I need the pin that holds the top of a suspension damper on a tracked robot, 240 a year. Measure everything from the outer face of the hull wall. The wall is 8 mm thick with a 16.3 mm hole, and an M10 bolt comes through it from inside. The damper's lined eye has a 20 mm bore, is 20 mm wide and centred at 83 mm. It needs 0.3 mm of play each side, and a bought 14 mm set collar will keep it there. An outer plate, from 143 to 151 mm, has a 16.3 mm hole for the far end.

The catch is a body skirt whose inside is 173 mm out. No tool reaches behind it, yet plate, collar and eye must all slide off outward with the skirt in place. The spring pushes crosswise with 5.5 kN at full bump. Expect mud and water.

With no tool at the far end, the pin is bolted only at the hull and ends in a plain 16 mm spigot with a tapered tip. It stops at 150 mm, which leaves 23 mm before the skirt for the 20 mm eye to come off.

The spigot still carries load. Supported at both ends, the pin bends with 5,500 × 83 × 62.5/145.5 = 196 Nm at the eye. On the 19.95 mm journal that is 250 MPa, with shocks on top, so I use 42CrMo4, good for about 750 MPa at this thickness.

A 28 mm shoulder seats on the wall and ends at 72.7 mm, which gives the eye its play. A 5 mm pilot centres it in the hole. Two flats, 24 mm across, hold it against the M10 bolt, whose thread is 20 mm deep. All of this is round except the flats, so it is turned against a centre, milled twice and zinc plated.

CAD program (build123d, mm):

```python
"""Rear anchor pin. Behind the skirt it has no bolt: the outer plate, the collar and the damper's eye slide off it, and drop inside the skirt.
z runs outward from the middle of the damper's eye, so the outer face of the hull wall is at z = -83."""

import math
from functools import cache
from build123d import *

SIDES = (-1, 1)
ANCHOR_D = 20
ANCHOR_SHOULDER = 28
ANCHOR_SPIGOT = 16
UPPER_EYE = 20
EYE_PLAY = 0.3
PLATE_OUT, PLATE_T, WALL_OUT = 60, 8, -83
PIN_FLAT, PIN_FLATS = 12, {34: 30, ANCHOR_SHOULDER: 24, 22: 19}  # spanner flats by the shoulder's diameter
PITCH = {3: 0.5, 4: 0.7, 5: 0.8, 6: 1, 8: 1.25, 10: 1.5, 12: 1.75, 16: 2}
LOW, HIGH = (Align.CENTER, Align.CENTER, Align.MIN), (Align.CENTER, Align.CENTER, Align.MAX)
CUT = Mode.SUBTRACT
Z = Vector(0, 0, 1)


def frame(at, z=Z, x=None):
    return Location(Plane(origin=at, z_dir=z, x_dir=x))


def hole(d, depth):
    """A hole down from each current location."""
    Cylinder(d / 2, depth, align=HIGH, mode=CUT)


def tapped(d, depth):
    """A blind thread, drilled three pitches deeper."""
    hole(d, depth)
    hole(round(d - PITCH[d] + 0.01, 1), depth + 3 * PITCH[d])


def outline(*points, radius=0, plane=Plane.XY):
    with BuildSketch(plane) as sketch:
        turn = sum(a[0] * b[1] - a[1] * b[0] for a, b in zip(points, points[1:] + points[:1]))
        Polygon(*(points if turn > 0 else points[::-1]), align=None)
        if radius:
            fillet(sketch.vertices(), radius)
    return sketch.sketch


def stepped(start, outside, inside=None, edge=0.5):
    """Half section of a turned piece. A step is (diameter, end) or, as a cone, (first diameter, last diameter, end). Corners that face an end are chamfered."""
    def run(steps):
        points, z = [], start
        for *d, end in steps:
            points += [p for p in ((d[0] / 2, z), (d[-1] / 2, end)) if not points or p != points[-1]]
            z = end
        return points

    outer = run(outside)
    inner = run(inside or [(0, outside[-1][-1])])
    ring, points = outer + inner[::-1], []
    for i, (r, z) in enumerate(ring):
        (r0, z0), (r1, z1) = ring[i - 1], ring[(i + 1) % len(ring)]
        square = (r - r0) * (z1 - z) - (z - z0) * (r1 - r) > 0 and abs((r - r0) * (r1 - r) + (z - z0) * (z1 - z)) < 1e-9
        way = (z - z0) + (z1 - z)
        toward = -way if abs(z0 - z) < 1e-9 else way
        ahead = [p[0] for p in (outer if i < len(outer) else inner) if (p[1] - z) * toward > 1e-9]
        free = all(p <= r + 0.2 if i < len(outer) else p >= r - 0.2 for p in ahead)
        a, b = math.hypot(r - r0, z - z0), math.hypot(r1 - r, z1 - z)
        if edge and r > 0 and square and free and min(a, b) > 2.2 * edge:
            points += [(r + (r0 - r) * edge / a, z + (z0 - z) * edge / a), (r + (r1 - r) * edge / b, z + (z1 - z) * edge / b)]
        else:
            points.append((r, z))
    return outline(*points, plane=Plane.XZ)


@cache
def make_pin(shoulder, journal, start, end, spigot=0):
    """Pivot pins, damper anchors and roller axles: a tapped pilot in the hull wall, a shoulder with spanner flats, a journal, and a thread or a spigot at its end.."""
    tip = [(spigot, end + PLATE_T - 3), (spigot, spigot - 2, end + PLATE_T - 1)] if spigot else []
    with BuildPart() as pin:
        revolve(stepped(WALL_OUT - 5, [(16, WALL_OUT), (shoulder, start), (journal, end), *tip]), Axis.Z)
        with Locations(*[(s * (PIN_FLATS[shoulder] / 2 + 3), 0, WALL_OUT) for s in SIDES]):
            Box(6, shoulder, PIN_FLAT, align=LOW, mode=CUT)
        with Locations(frame((0, 0, WALL_OUT - 5), -Z), *([] if spigot else [frame((0, 0, end))])):
            tapped(10, 20)
    return pin.part


EYE_SIDE = UPPER_EYE / 2 + EYE_PLAY

result = make_pin(ANCHOR_SHOULDER, ANCHOR_D - 0.05, -EYE_SIDE, PLATE_OUT, ANCHOR_SPIGOT)
```
